In a syringe's repeat-dose stop, a button swings a block into the slide's path. This part links them wherever the block stands. x runs along the screw from a housing boss; rearward is level and square to it, to the left as one looks along x; heights are from the screw's axis.

- Pivots on that axis: a 1.5 mm pin, bare from x = 0 to 1.85, then the 4 mm screw. A bearing closes the room at 70.65. The boss ends 2.5 mm up; above it the room runs on to a wall at x = -1.
- Block: 7 mm long, with 59 mm of travel from the screw's near end. Its fork, 2.2 mm wide, spans 2.85 to 4 mm below the axis. It must swing 20° forward.
- Button, at x = 2.35 and 6.6 mm up: a 6 mm disc on a 3 mm stem that runs rearward. The disc's rear face rests 2.3 mm behind the axis, pressed back with 4 N, and moves 2.45 mm forward.
- Back wall: 3.85 mm behind the axis there.
- Return to the slide's path: a 1 N coil spring, 1.8 mm inside, at x = 2.35, 4.2 mm down, ending 1 mm before the axis and pushing rearward.
- Floor: 5.8 mm down, 5.2 at the bearing.
- 2,000 yearly.

One rail must turn a block that may stand 60 mm from the button, so stiffness picks the material. PBT with 30 % glass is about three times as stiff as plain acetal, and the rail twists a third as much. It is moulded, with a pin at each end to form the eyes.

The rail is 2 x 1.7 mm, 0.1 mm a side inside the block's fork. Lugs 1.6 mm thick carry it: the near eye, 1.65 mm, turns on the pin and the far one, 4.2 mm, on the screw. Between them 67 mm is free, which gives the block 60 mm.

Two prongs, 4.5 mm apart, straddle the button's stem and lean on the disc. Their tips are rounded, so contact stays smooth as they tilt. A travel of 2.45 mm at 6.6 mm height makes the 20° swing.

At rest the button's 4 N x 6.6 mm = 26 N mm overcomes the light spring's 1 N x 4.2 mm. Pressing the button only lets that spring act, so a block that meets the slide from the side is never forced. A 1.6 mm pip keeps the spring in place.

The model, in CadQuery:

```python
"""Stop bail. Rocks about the lead screw, and its rail swings the block wherever that stands. The button's disc holds its prongs back against the wall;
when that gives way a light spring swings it in, so that a block which meets the slide from the side is never forced.
The origin lies on the screw's axis at the near lug's outer face, 0.15 mm from the boss; y runs rearward and z up."""

import cadquery as cq

PIN_EYE = 1.65
LEAD_X = 5.2
LEAD_Y = 2
LEAD_Z = 7.8
LEAD_D = 4
HUB_R = 2.8
BAIL_L = 70.2
LUG_T = 1.6
STOP_X = 5.7
STOP_Y = 3.7
STOP_Z = 14.4
RETAINER_T = 0.6
COIL_D = 4.3
BAIL_COIL_Z = 3.6
BAIL_X = LEAD_X - LUG_T - 0.1


def box(x0, x1, y0, y1, z0, z1):
    return cq.Workplane("XY", origin=(x0, y0, z0)).box(x1 - x0, y1 - y0, z1 - z0, centered=False)


def lug(start, r, bore):
    plane = cq.Workplane("YZ", origin=(start, 0, 0))
    return (
        plane.circle(r).extrude(LUG_T)
        .union(box(start, start + LUG_T, -1, 1, -4.7, 0))
        .cut(plane.circle(bore / 2).extrude(LUG_T))
    )


up, x, low, gap = STOP_Z - LEAD_Z, STOP_X - BAIL_X, BAIL_COIL_Z - LEAD_Z, COIL_D / 2 + 0.1
fork = STOP_Y + RETAINER_T - LEAD_Y

arm = (
    cq.Workplane("YZ")
    .polyline([(0, 2.7), (2.3, 1.2), (fork + 1.3, 2.4), (fork + 1.3, 3.9), (fork + 0.2, 3.9), (fork + 0.2, 3.2)])
    .close()
    .extrude(LUG_T)
)
half = gap + 0.85
tines = box(x - half, x + half, fork + 0.2, fork + 1.3, 2.7, up).union(
    cq.Workplane("YZ", origin=(x, 0, 0)).center(fork + 0.77, up).circle(0.77).extrude(half, both=True)
)

bail = (
    lug(0, HUB_R, PIN_EYE)
    .union(lug(BAIL_L - LUG_T, HUB_R + 0.15, LEAD_D + 0.2))
    .union(arm)
    .union(tines)
    .cut(box(x - gap, x + gap, 0, 5, 3.9, 10))
    .union(box(0, BAIL_L, -1, 1, -4.7, -3))
    .union(box(x - 1.2, x + 1.2, -1, 0.4, low - 1.1, -3))
    .union(cq.Workplane("XZ", origin=(x, -1, low)).circle(1.6 / 2).extrude(0.8))
)

result = bail
```
